Two air lines must reach a gripper that turns more than once, without their hoses turning. Design the stationary half of the air joint; 300 a year.

With Z 0 at the tool flange's face, a fixed reducer flange lies at Z −26. On it stand six M4 cap heads, Ø7 × 4 mm, on PCD 83 from 0°. A fixed Ø75 neck rises inside them. Ahead of it turn a Ø72 flange, whose screw heads lie within Ø68 and reach Z −4, and a Ø60 journal, from Z −3 to a Ø84 shoulder at Z 27.5. The journal's air holes are at Z 12.5 and 21.

Two M5 hose fittings, Ø8, arrive from −Y. Bought PTFE seals need grooves Ø64.9 × 2.2 mm. Sensor holders need two M8 threads. A zero tick for the gripper's axis, J6, must meet the one on the shoulder, at X 8 on the −Y side. Pressure is 6 bar, speed up to 500°/s, and seal drag about 3 N m. Nothing of the ring itself may pass 46 mm radius.

The ring can float on the journal if something fixed stops it turning. The reducer's screw heads already stand in the right place, so six notches in a thin skirt fit round them. If one head takes all the drag, it sees 3,000 / 41.5 = 72 N. The round head meets the notch's flat wall along a 4 mm line, which makes about 310 MPa by Hertz; 6061-T6 begins to yield under such a line at about 460 MPa, so it holds.

The Ø84 ring runs from Z −26 to 27, leaving 0.5 mm of end play. Its Ø78 skirt bore clears the reducer's neck, and a Ø60.2 bore runs on the journal.

Three seal grooves separate two 3 mm wide air grooves at Z 12.5 and 21. Each air groove has its own M5 port on −Y. The ports are 8.5 mm apart, which leaves 0.5 mm between the fittings. The M8 threads lie behind the last seal, where they can't leak air. If they went through the 11.9 mm wall into the bore, a long screw would jam the turning journal, so they are blind: 8 mm of full thread, cut with a bottoming tap in a hole 10.5 mm deep. Its floor is milled flat and leaves 1.4 mm of wall; a drill's point would go 2 mm deeper and break through. The holders' screws may enter 8 mm, and a longer one binds at the end of the thread.

It is turned from 6061-T6 tube, with bore and grooves in one chucking, then hard anodised against wear.

The part in build123d (millimetres):

```python
"""Union ring."""

import math
from dataclasses import dataclass
from build123d import *

WRIST_LENGTH = 125
LEAD_IN = 0.5
SEAL_CONE_ANGLE = 20
DRILL_POINT, JIG_DRILL_POINT = 140, 118
PITCH = {3: 0.5, 4: 0.7, 5: 0.8, 6: 1, 8: 1.25, 10: 1.5, 16: 2}
TAP_DRILL = {3: 2.5, 4: 3.3, 5: 4.2, 6: 5, 8: 6.8, 10: 8.5}
EDGE_BREAK = 0.3  # chamfer on the ring's turned corners
CAP_HEAD = {3: (5.5, 2.5), 4: (7, 3), 5: (8.5, 4), 6: (10, 5), 8: (13, 6), 10: (16, 8)}  # across, key


def polar(r, degrees, x=0, y=0):
    return x + r * math.cos(math.radians(degrees)), y + r * math.sin(math.radians(degrees))


def ring(pcd, count, start=0, x=0, y=0):
    return [polar(pcd / 2, start + 360 * k / count, x, y) for k in range(count)]


def corners(width, height, x=0, y=0):
    return [(x + u * width / 2, y + v * height / 2) for u, v in ((1, 1), (-1, 1), (-1, -1), (1, -1))]


def rounded(width, height, r, x=0, y=0):
    """The corner circles of a rounded rectangle."""
    return [(u, v, r) for u, v in corners(width - 2 * r, height - 2 * r, x, y)]


def below(z, x=0, y=0, turn=0):
    """A face that looks toward -Z."""
    return Plane((x, y, z), x_dir=(*polar(1, turn), 0), z_dir=(0, 0, -1))


WRIST_FACE = 92
WAVE_FLANGE_WIDTH = 7
WAVE_HOLES = ring(83, 6)
ADAPTOR_D = 84
ADAPTOR_PILOT = 3
JOURNAL_D = 60
JOURNAL_PLAY = 0.2
UNION_TOP = 27
SKIRT_BORE, SKIRT_END, NOTCH_PLAY = 78, WRIST_FACE + WAVE_FLANGE_WIDTH - WRIST_LENGTH, 0.5
UNION_SEAL, UNION_SEAL_Z = (64.9, 2.2), (8.75, 16.75, 24.75)  # diameter and width of the groove for a light-series PTFE rotary seal
AIR_GROOVE = (63, 3)
AIR_GROOVE_Z = (12.5, 21)
AIR_WAY = 2.5
FITTING_D = 8
FITTING_THREAD = 4
FITTING_SUNK = 1
AIR_PORTS = [Plane((0, FITTING_SUNK - ADAPTOR_D / 2, z), x_dir=(0, 0, 1), z_dir=(0, -1, 0)) for z in AIR_GROOVE_Z]
UNION_PLUGS = [Plane((*polar(ADAPTOR_D / 2, a), 2.5), z_dir=(*polar(1, a), 0)) for a in (25, 90)]  # plugged M8 for sensor holders, behind the seals


def outline(circles):
    """The face inside a band stretched round circles (x, y, r), which are listed anticlockwise."""
    if len(circles) == 1:
        return Face(Wire.make_circle(circles[0][2], Plane((*circles[0][:2], 0))))
    following = circles[1:] + circles[:1]
    ways = [math.degrees(math.atan2(b[1] - a[1], b[0] - a[0]) - math.acos((a[2] - b[2]) / math.dist(a[:2], b[:2]))) for a, b in zip(circles, following)]
    edges = []
    for (x, y, r), (u, v, s), come, go in zip(circles, following, ways[-1:] + ways, ways):
        edges.append(Edge.make_three_point_arc(*(polar(r, come + (go - come) % 360 * part, x, y) for part in (0, 0.5, 1))))
        edges.append(Edge.make_line(polar(r, go, x, y), polar(s, go, u, v)))
    return Face(Wire(edges))


def prism(circles, z0, z1, plane=Plane.XY):
    return plane * Solid.extrude(Pos(0, 0, z0) * outline(circles), (0, 0, z1 - z0))


def rod(d, z0, z1, at=(0, 0), plane=Plane.XY):
    return plane * Solid.make_cylinder(d / 2, abs(z1 - z0), Plane((*at, min(z0, z1))))


def turned(profile, plane=Plane.XY):
    """A body of revolution about Z through the corners (r, z); a third number rounds that corner."""
    section = Face(Wire.make_polygon([(p[0], 0, p[1]) for p in profile]))
    for r, z, radius in (p for p in profile if len(p) == 3):
        section = section.fillet_2d(radius, [section.vertices().sort_by_distance((r, 0, z))[0]])
    return plane * Solid.revolve(section, 360, Axis.Z)


@dataclass
class Pocket:
    """A floor on the plane with upright walls, round an island if there is one."""
    name: str
    plane: Plane
    circles: list
    height: float
    cutter: float = 20
    island: list = None
    cast: bool = False  # its room is cast, with stock on the floor and walls

    def solids(self):
        room = prism(self.circles, 0, self.height + 1, self.plane)
        return [room - prism(self.island, 0, self.height + 1, self.plane) if self.island else room]


@dataclass
class Holes:
    """Drilled, reamed, tapped or flat-bottomed holes; d is a tapped hole's thread and depth its full thread."""
    name: str
    plane: Plane
    points: list
    d: float
    depth: float
    kind: str = "drill"
    stock: float = 0
    deeper: float = 0  # the drill goes on so far
    jig: bool = False
    eased: bool = False  # a seal passes over its mouth, which is chamfered
    walled: bool = False  # a wall close by leaves room for a slim chamfer mill only
    floored: bool = False  # a tapped hole's floor is milled flat, where a drill's point would break through

    @property
    def drill(self):
        return TAP_DRILL[self.d] if self.kind == "tap" else self.d - 0.2 * (self.kind == "ream")

    @property
    def drilled_depth(self):
        return self.depth + self.deeper + (2 * PITCH[self.d] if self.kind == "tap" else 1.5 * (self.kind == "ream" and not self.jig))

    @property
    def point(self):
        return 0 if self.kind == "flat" or self.floored else self.drill / 2 / math.tan(math.radians((JIG_DRILL_POINT if self.jig else DRILL_POINT) / 2))

    def solids(self):
        r, top = self.d / 2, self.stock + 0.5
        pilot = [(self.drill / 2, -self.drilled_depth), (self.drill / 2, -self.depth)] if self.drilled_depth > self.depth else []
        hole = turned([(0, -self.drilled_depth - self.point), *pilot, (r, -self.depth), (r, top), (0, top)])
        return [self.plane * Pos(*p) * hole for p in self.points]


@dataclass
class Keyseat:
    """A closed seat for a round-ended key, along X."""
    name: str
    plane: Plane
    length: float
    width: float
    depth: float

    @property
    def circles(self):
        return [(side * (self.length - self.width) / 2, 0, self.width / 2) for side in (-1, 1)]

    def solids(self):
        return [prism(self.circles, -self.depth, 1, self.plane)]

    def key(self):
        return prism(self.circles, -self.depth, self.width - self.depth)


@dataclass
class Tick:
    """A V-groove of 90 degrees along Y, cut inward over an edge."""
    name: str
    plane: Plane
    x: float
    start: float
    end: float
    depth: float = 0.8

    def solids(self):
        v = [(0, -self.depth), (self.depth + 0.5, 0.5), (-self.depth - 0.5, 0.5)]
        groove = Solid.extrude(Face(Wire.make_polygon([(self.x + u, self.start, z) for u, z in v])), (0, self.end - self.start, 0))
        return [self.plane * groove, self.plane * Pos(self.x, self.end) * turned([*v[:2], (0, 0.5)])]


def machine(features):
    """Cuts the features from the part that is being built."""
    add([solid for feature in features for solid in feature.solids()], mode=Mode.SUBTRACT)


@dataclass
class Round:
    """Outside and inside of a turned piece as steps (diameter, from z, to z), rising along Z. Outer corners are chamfered, and slight steps tapered."""
    outside: list
    inside: list = ()
    chamfer: float = LEAD_IN
    root: float = 0  # radius in the inside corners of a piece that is quenched
    cone: float = 0  # length of the lead-in for a shaft seal, at the lower end

    def contour(self, inner=False):
        steps, sign, points = (self.inside, -1, []) if inner else (self.outside, 1, [])
        for k, (d, z0, z1) in enumerate(steps):
            for z, other, way in ((z0, k - 1, 1), (z1, k + 1, -1)):
                drop = sign * (d - steps[other][0]) / 2 if 0 <= other < len(steps) else math.inf
                across, along = (self.chamfer, self.chamfer) if drop > self.chamfer + 0.4 else (drop, 1)
                if self.cone and other < 0 and not inner:
                    across, along = self.cone * math.tan(math.radians(SEAL_CONE_ANGLE)), self.cone
                corner = [(d / 2 - sign * across, z), (d / 2, z + way * along)] if drop > 0 else [(d / 2, z, self.root) if self.root else (d / 2, z)]
                points += [p for p in corner[::way] if not points or math.dist(p[:2], points[-1][:2]) > 0.001]
        return points

    def solid(self):
        outer = self.contour()
        return turned(outer + (self.contour(True)[::-1] or [(0, outer[-1][1]), (0, outer[0][1])]))


J6_MARK_PLANE, J6_MARK_DEPTH = Plane((FITTING_D, -ADAPTOR_D / 2, 0), x_dir=(1, 0, 0), z_dir=(0, -1, 0)), 1.5  # beside the fittings
UNION_RING = Round([(ADAPTOR_D, SKIRT_END, UNION_TOP)], [(SKIRT_BORE, SKIRT_END, -ADAPTOR_PILOT), (JOURNAL_D + JOURNAL_PLAY, -ADAPTOR_PILOT, UNION_TOP)], EDGE_BREAK)
UNION_GROOVES = [(d, z - width / 2, z + width / 2) for (d, width), places in ((UNION_SEAL, UNION_SEAL_Z), (AIR_GROOVE, AIR_GROOVE_Z)) for z in places]
NOTCH_WIDTH, NOTCH_DEPTH = CAP_HEAD[4][0] + NOTCH_PLAY, 4 + NOTCH_PLAY
FITTING_SEAT = Plane((0, -ADAPTOR_D / 2, sum(AIR_GROOVE_Z) / 2), x_dir=(0, 0, 1), z_dir=(0, -1, 0))
UNION_RING_CUTS = [*(Pocket("Notch", below(SKIRT_END + NOTCH_DEPTH, x, y, math.degrees(math.atan2(y, x))), rounded(14, NOTCH_WIDTH, 3.5), NOTCH_DEPTH, 5) for x, y in WAVE_HOLES),
                   Keyseat("Seat for the fittings", FITTING_SEAT, AIR_GROOVE_Z[1] - AIR_GROOVE_Z[0] + FITTING_D + 1, FITTING_D + 1, FITTING_SUNK),
                   *(Holes("Air port", p, [(0, 0)], 5, FITTING_THREAD + 1.2, "tap") for p in AIR_PORTS),
                   *(Holes("Air way", p, [(0, 0)], AIR_WAY, (ADAPTOR_D - JOURNAL_D) / 2 - FITTING_SUNK) for p in AIR_PORTS),
                   Tick("J6 zero tick", J6_MARK_PLANE, 0, UNION_TOP + 3, UNION_TOP - 6, J6_MARK_DEPTH),
                   *(Holes("Accessory screws", p, [(0, 0)], 8, 8, "tap", jig=True, floored=True) for p in UNION_PLUGS)]  # blind, to keep long screws off the journal

with BuildPart() as piece:
    add(UNION_RING.solid())
    add([rod(*groove) for groove in UNION_GROOVES], mode=Mode.SUBTRACT)
    machine(UNION_RING_CUTS)

result = piece.part
```
